Most joints of our robot are forks round a servo. The horn drives one cheek; your part lets the other cheek turn freely on the servo's back. There are fourteen in each robot, so 5,600 a year.

Take z 0 at the cheek's inner face, z towards the servo. The cheek is 1 or 1.5 mm thick, with a 10 mm hole and four 2.2 mm holes on a 16 mm circle; its end is rounded to 20 mm diameter. The servo's back is at z 6.5. A shoulder screw stands on it: shoulder 4 mm in diameter and 6 mm long, head 6.5 mm across and 1.3 mm high, put in from outside through the cheek. Round it, the servo's bracket reaches up to z 5.5, and screw heads about 10 mm from the axis reach up to z 4.9. The fork slides on sideways, shifted by 0.7 mm to pass the horn's 0.6 mm boss, which brings your cheek that much nearer the servo.

The part must centre the cheek and give it about 0.5 mm of end play, because folded forks vary in width. Load: up to 16 N radially, swinging back and forth, without oil.

A dry, slow bearing on a steel shoulder suits acetal, and 5,600 a year justifies a simple two-plate mould.

The hub is a 20 mm disc, 4 mm thick, which stays 2.5 mm clear of the servo's back and 0.9 mm clear of the screw heads, or 0.2 mm while the fork slides on. A 9.8 mm spigot with a lead-in centres the cheek's hole.

The screw head's underside sits at z 0.5. The hub's seat for it is at z 1.0, in a 7.4 mm recess, and that gives the 0.5 mm of play. The bore is 4.2 mm and, less its rounded mouth, bears over 2.45 mm: 16 / (4 x 2.45) = 1.6 MPa, light for acetal.

The cheek is held by 2 mm tapping screws in 1.6 mm pilot holes. These go right through, so the screws get up to 4 mm of grip. Between the four screw bosses, curved pockets 2.7 mm deep leave a floor of 1.3 mm and a rim of about 1.5 mm. The ring round the bore and the bosses stay 3 to 4 mm thick, so they cool last and can sink or warp the disc. Gate the part at a boss, hold the pressure until the gate has set, and measure the bore and the cheek's face on the first shots. The outside tapers slightly for release.

The model, in build123d:

```python
"""Idler hub. Is screwed into a cheek and turns on the pivot screw; z = 0 is the face that the cheek lies on."""

from build123d import *

PILOT_M2 = 1.6
SERVO_BOTTOM = -20
SPAN = 26.5  # from the fork's middle to the inner face of a cheek; SERVO_BOTTOM counts from there too
HORN_D = 20
HORN_CIRCLE = 16
PIVOT_HOLE = 10
HORN_T = 4
HORN_HOLES = [(HORN_CIRCLE / 2 * x, HORN_CIRCLE / 2 * y) for x, y in ((1, 0), (0, 1), (-1, 0), (0, -1))]
SPIGOT_D = PIVOT_HOLE - 0.2
HUB_SPIGOT = 0.9
LEAD_IN = 0.3
RECESS_D = 7.4
PIVOT_D, PIVOT_L, PIVOT_PLAY, END_PLAY = 4, 6, 0.2, 0.5  # the hub floats on a shoulder screw, and so takes up the fork's width
HUB_RECESS = SPAN + SERVO_BOTTOM - PIVOT_L + END_PLAY  # under the face that the cheek lies on
HUB_POCKET_AT, HUB_POCKET_W, HUB_POCKET_ARC, HUB_POCKET_DEPTH, HUB_ROUND = 6.9, 3, 28, 2.7, 0.4


def holes(points, diameter):
    with Locations(*points):
        Circle(diameter / 2, mode=Mode.SUBTRACT)


bore, draft = (PIVOT_D + PIVOT_PLAY) / 2, 0.05
with BuildPart() as hub:
    with BuildSketch(Plane.XZ) as section:
        Polygon((RECESS_D / 2 + draft, -HUB_SPIGOT), (SPIGOT_D / 2 - LEAD_IN, -HUB_SPIGOT), (SPIGOT_D / 2, LEAD_IN - HUB_SPIGOT), (SPIGOT_D / 2, 0), (HORN_D / 2, 0),
                (HORN_D / 2 - 2 * draft, HORN_T - LEAD_IN), (HORN_D / 2 - 2 * draft - LEAD_IN, HORN_T), (bore, HORN_T),
                (bore, HUB_RECESS + LEAD_IN), (bore + LEAD_IN, HUB_RECESS), (RECESS_D / 2, HUB_RECESS), align=None)
        fillet(section.vertices().sort_by_distance((RECESS_D / 2, HUB_RECESS, 0))[0], HUB_ROUND)
        holes([(SPIGOT_D / 2 + HUB_ROUND, 0)], 2 * HUB_ROUND)  # a round relief at the spigot's foot
    revolve(axis=Axis.Z)
    with BuildSketch(Plane.XY.offset(HORN_T)):  # pockets thin the disc between the screw bosses
        with PolarLocations(0, len(HORN_HOLES), 45):
            SlotArc(Edge.make_circle(HUB_POCKET_AT, start_angle=-HUB_POCKET_ARC / 2, end_angle=HUB_POCKET_ARC / 2), HUB_POCKET_W)
    extrude(amount=-HUB_POCKET_DEPTH, taper=2, mode=Mode.SUBTRACT)
    fillet(hub.edges().filter_by_position(Axis.Z, HORN_T - HUB_POCKET_DEPTH - 0.01, HORN_T - HUB_POCKET_DEPTH + 0.01), 0.6)
    with Locations(*HORN_HOLES):
        Hole(PILOT_M2 / 2)

result = hub.part
```
